The visible top of a toy's millstone also has to hold the crank pin that drives the toy's figure. Positions are from the stone's axis.

The pin stands at (12.5, 0). It has a round boss, 4.6 mm across and 3 high, which rests on the disc below and should end level with this part's upper face. A leg under the boss is steadied by the discs below. Four 2.3 mm screws with heads 4.6 mm across enter from above at (±7.8, ±7.8) and clamp the stack. A round barrel, 6 mm across, turns on the pin just above this part.

The worst loads on the pin are 20 N sideways, 3 mm above the face, and a bending moment of 600 N mm. The pin stands in the discs below when a child presses this part down over it by thumb. The rest of the stone is 35 mm across. 20,000 a year, for indoor use.

The boss is 3 mm high and should end flush, so the disc is 3 mm plywood, cut by laser. It is 35 mm across, like the rest of the stone.

The hole for the boss is 4.55 mm, 0.05 under its size. A thumb can press the disc down over it, and the pin then stays put while the screws go in. Between hole and rim there is 2.7 mm of wood. The bending moment is shared with the leg in the discs below, so this edge does not carry it alone.

The screws pass through 2.5 mm holes and clamp with their heads. These stand 3.8 mm clear of the barrel that turns on the pin. There is no hole in the middle: nothing passes there, and the closed face covers the fixings below.

CAD program (CadQuery, mm):

```python
"""Top disc."""

import cadquery as cq

T = 3  # bought at 2.9 to 3.1
PIN_GRIP = 0.05  # of plywood on a pin, which is knurled there; a thumb presses it home
STONE_D = 35
STONE_SCREW_CIRCLE = 22
SCREW_HOLE = 2.5
CRANK_R = 12.5
PIN_HEAD_D = 4.6

result = (
    cq.Workplane("XY")
    .circle(STONE_D / 2)
    .polarArray(STONE_SCREW_CIRCLE / 2, 45, 360, 4)
    .circle(SCREW_HOLE / 2)
    .extrude(T)
    .cut(
        # for the crank pin's boss
        cq.Workplane("XY")
        .center(CRANK_R, 0)
        .circle((PIN_HEAD_D - PIN_GRIP) / 2)
        .extrude(T)
    )
)
```
